A gantry's cross beam rides on a saddle at each end. This part joins the beam to the right-hand saddle.

Datum: the saddle's middle (x, positive outward), the plane of the beam's back (y, positive rearward) and the saddle's top (z).

- Saddle: four M5 threads at x = ±15, y = 12 and 52 mm; its outer edge is at x = 37.
- Beam: 45 mm high, in front of the plane y = 0. A slot for M5 nuts runs along its back at z = 30.5. The slot begins at x = -25 and runs inward.
- Load: 50 N of weight, and 160 N along y when the drive pushes against a stop.
- The beam must be free to shift along x while it is being squared.
- 40 a year.

The two faces to be joined are square to each other, so a length of angle does the job without milling or welding. It is sawn from 6061 angle, 60 x 50 x 6 mm, and drilled in a jig.

The 60 mm leg lies on the saddle with four 5.5 mm holes. The 50 mm leg stands behind the beam. The piece is 167 mm long: flush with the saddle's edge outside, and reaching 130 mm inward. There three screws, at 60, 90 and 120 mm, hold the beam's slot. They are spread over 60 mm to resist the beam's turning, and the slot allows the shift along x.

A push of 160 N at z = 30.5 bends the upright leg at its root with 160 x 24.5 = 3,920 N·mm. Over the 60 mm between the outer screws that is 11 MPa, so 6 mm is ample.

The part in FreeCAD (millimetres):

```python
"""Right beam bracket."""

import FreeCAD as App
import Part
from FreeCAD import Vector

CLEAR = {2: 2.2, 2.5: 2.9, 3: 3.4, 4: 4.5, 5: 5.5, 6: 6.6}
MOUNT_X = 20
MOUNT_Y = 15
X_BEHIND = 124
BEAM_Y, BEAM_Z = 92, -75.5  # the middle of the beam's back; y has the same zero as X_BEHIND (the saddle's middle), z the same as BRACKET_Z (the saddle's top)
BRACKET_FOOT, BRACKET_H, BRACKET_T, BRACKET_Z, BRACKET_IN, BRACKET_OUT = 60, 50, 6, -106, 130, 37
BRACKET_SCREWS = (60, 90, 120)
Y, Z = Vector(0, 1, 0), Vector(0, 0, 1)
BOTH = (-1, 1)


def corners(w, h):
    return [(i * w / 2, j * h / 2) for i in BOTH for j in BOTH]


def drill(shape, spots, out, d, depth):
    """Holes in a face that looks along out."""
    return shape.cut([Part.makeCylinder(d / 2, depth, Vector(*spot), -out) for spot in spots])


MOUNT_HOLES = corners(2 * MOUNT_X, 2 * MOUNT_Y)

length = BRACKET_IN + BRACKET_OUT
corner = Vector(-BRACKET_IN, 0, 0)
foot = Part.makeBox(length, BRACKET_FOOT, BRACKET_T, corner)
wall = Part.makeBox(length, BRACKET_T, BRACKET_H, corner)
bracket = foot.fuse(wall).removeSplitter()
bracket = drill(bracket, [(x, X_BEHIND - BEAM_Y + y, BRACKET_T) for y, x in MOUNT_HOLES], Z, CLEAR[5], BRACKET_T)
bracket = drill(bracket, [(-x, 0, BEAM_Z - BRACKET_Z) for x in BRACKET_SCREWS], -Y, CLEAR[5], BRACKET_T)

result = bracket
Part.show(result)
```
